One small plunger does all the pumping in a deep-sea float's oil engine, at 400 bar and 180 strokes a minute, for some 2.4 million strokes.

Datum: the face that touches the cam ring, at the end of the suction stroke. Distances run along the axis toward the valve.
- Cam ring: a ball bearing's outer ring, 22 mm across and 7 mm wide. It pushes 3.6 mm and wanders 1.8 mm to each side.
- Barrel: hardened steel, 5 mm ground bore, starting at 12.8 mm.
- Inlet port in the bore: 1.5 mm in diameter, centred at 26.3 mm. It must be open at this end of the stroke.
- Delivery ball: lowest point at 30.5 mm.
- Return spring: 10 mm outside, 8 mm inside, 20 to 32 N, seated on the barrel at 17.8 mm.
- Bore round the outer end: 12 mm.

We make 40 a year.

A ring seal on a 5 mm plunger would have to cross the inlet port on every stroke, so the fit itself seals. The plunger is 100Cr6, turned, hardened and ground to 4.994 mm. With 0.006 mm of play it is gauged and paired with its barrel, because leakage grows with the cube of the gap.

It is 26.3 mm long, which puts its tip at the middle of the inlet port. Oil enters there, and the next 0.95 mm of stroke closes the port, counting the 0.2 mm chamfer. At the far end the tip stops at 29.9 mm, 0.6 mm short of the ball, so little oil is left to be compressed.

The load is 40 x 19.6 = 785 N. A flat head 10.5 mm across keeps the ring's full width in contact as it wanders, and clears the 12 mm bore. The head is 2.5 mm thick and backs the spring, and a 7.6 mm neck behind it centres the coils.

CAD program (build123d, mm):

```python
"""Plunger."""

from build123d import *

PUMP_X = -17
THROW = 1.8
PLUNGER_D = 5
PLUNGER_PLAY = 0.006  # this gap is the pump's only seal: plunger and barrel are gauged, paired within 0.001 of it, and kept together
BARREL_TIP_D = 7.6
INLET_X = 18.5
PLUNGER_HEAD_D, PLUNGER_HEAD_T = 10.5, 2.5
CAM_BEARING = (8, 22, 7, 12.5)
PLUNGER_X = PUMP_X - THROW + CAM_BEARING[1] / 2  # drawn at the end of the suction stroke
PLUNGER_L = INLET_X - PLUNGER_X


def half_section(corners):
    """Half the section of a round piece. A corner is (r, z), or (r, z, chamfer or fillet, size)."""
    with BuildSketch(Plane.XZ) as section:
        Polygon(*[c[:2] for c in corners], align=None)
        for treat, size in dict.fromkeys(c[2:] for c in corners if len(c) > 2):
            spots = [Vector(c[:2]) for c in corners if c[2:] == (treat, size)]
            treat([v for v in section.vertices() if any((Vector(v) - s).length < 1e-6 for s in spots)], size)
    return section.sketch


PLUNGER_FIT, PLUNGER_NECK_Z = PLUNGER_D - PLUNGER_PLAY, PLUNGER_HEAD_T + 2  # ground to seal without a ring
PLUNGER = [(0, 0), (PLUNGER_HEAD_D / 2, 0, chamfer, 0.3), (PLUNGER_HEAD_D / 2, PLUNGER_HEAD_T), (BARREL_TIP_D / 2, PLUNGER_HEAD_T), (BARREL_TIP_D / 2, PLUNGER_NECK_Z, chamfer, 0.3), (PLUNGER_FIT / 2, PLUNGER_NECK_Z),
           (PLUNGER_FIT / 2, PLUNGER_L, chamfer, 0.2), (0, PLUNGER_L)]

with BuildPart() as plunger:
    revolve(half_section(PLUNGER), Axis.Z)

result = plunger.part
```
